A camera hangs from two 12 mm tubes under a drone's 2 mm plate, and each tube needs two holders, all alike. With 1,000 drones a year that makes 4,000.

Datum: the tube's axis, which runs along y; z is up. The plate's underside is at z = 9. It has 2.7 mm holes at x = ±9 for M2.5 x 20 screws put in from above, with 5 mm lock nuts below. At the rear holders a pin through the tube, 8 mm to each side, has its face at y = 2.95. It must meet the holder, so that the tube cannot slide forward.

In a 3 g landing the front holder takes 30 N downward and the rear one 8 N upward. The tube has a 0.7 mm wall and must not be dented. The gimbal wants a tube that neither turns nor rattles. Outdoor use.

The two screws that hold the piece to the plate can also clamp the tube, which saves a second pair. So I make a collar with a 1 mm slit on one side only: the screw there pinches the tube, and the other just holds.

The forces are small, and PA6-GF30 does not dent a thin tube. Injection moulding suits 4,000 a year. The mould opens along the tube, with one slide for both screw holes.

The collar has a radius of 7.8 mm, a 1.8 mm wall round the tube. Its web is 5 mm wide. Screw bosses of 5.8 mm run from the plate down to 4.5 mm below the axis, which leaves the 20 mm screw 4.5 mm for its nut. The bosses reach y = ±2.9 at x = ±9, but the tube's pin ends at x = ±8, where they have curved back to y = ±2.7. So it meets them after 0.2 to 0.3 mm, depending on the chamfer at its ends; slide the tube forward until it does, then tighten the screw at the slit. Small chamfers at both mouths let the tube start easily.

The model, in build123d:

```python
"""Rail hanger. A slit collar under the bottom plate; the rail runs along y through the origin, and the screw at +x pinches it."""

from math import radians, tan
from build123d import *

DRAFT = 1
SLOPE = tan(radians(DRAFT))
SCREW_HOLE = 2.7
LEAD_IN = 0.4
BOTTOM_Z = 297
RAIL_D = 12
RAIL_Z = BOTTOM_Z - 9
HANGER_SCREW_X = 9
HANGER_BOSS_D, HANGER_WEB, HANGER_EAR, HANGER_R = 5.8, 5, 4.5, 7.8
HANGER_SLIT = 1


def hanger_pins(past=0):
    """The two screw holes of a hanger; they widen toward the plate."""
    length = HANGER_EAR + BOTTOM_Z - RAIL_Z + past
    return [Solid.make_cone(SCREW_HOLE / 2, SCREW_HOLE / 2 + length * SLOPE * 0.55, length, Plane((s * HANGER_SCREW_X, 0, -HANGER_EAR))) for s in (1, -1)]


height = BOTTOM_Z - RAIL_Z
with BuildPart() as hanger:
    with BuildSketch(Plane.XZ):
        Circle(HANGER_R)
        with Locations((0, (height - HANGER_EAR) / 2)):
            Rectangle(2 * HANGER_SCREW_X, height + HANGER_EAR)
    extrude(amount=HANGER_WEB / 2, both=True)
    with BuildSketch(Plane.XY.offset(height)):
        with Locations((HANGER_SCREW_X, 0), (-HANGER_SCREW_X, 0)):
            Circle(HANGER_BOSS_D / 2)
    extrude(amount=-height - HANGER_EAR)
    with BuildSketch(Plane.XZ):
        Circle(RAIL_D / 2)
        Rectangle(2 * HANGER_SCREW_X, HANGER_SLIT, align=(Align.MIN, Align.CENTER))
    extrude(amount=HANGER_BOSS_D, both=True, mode=Mode.SUBTRACT)
    for s in (1, -1):
        add(Solid.make_cone(RAIL_D / 2 - 0.1, RAIL_D / 2 + LEAD_IN, LEAD_IN + 0.1, Plane((0, s * (HANGER_WEB / 2 - LEAD_IN - 0.1), 0), z_dir=(0, s, 0))), mode=Mode.SUBTRACT)
    add(hanger_pins(), mode=Mode.SUBTRACT)

result = hanger.part
```
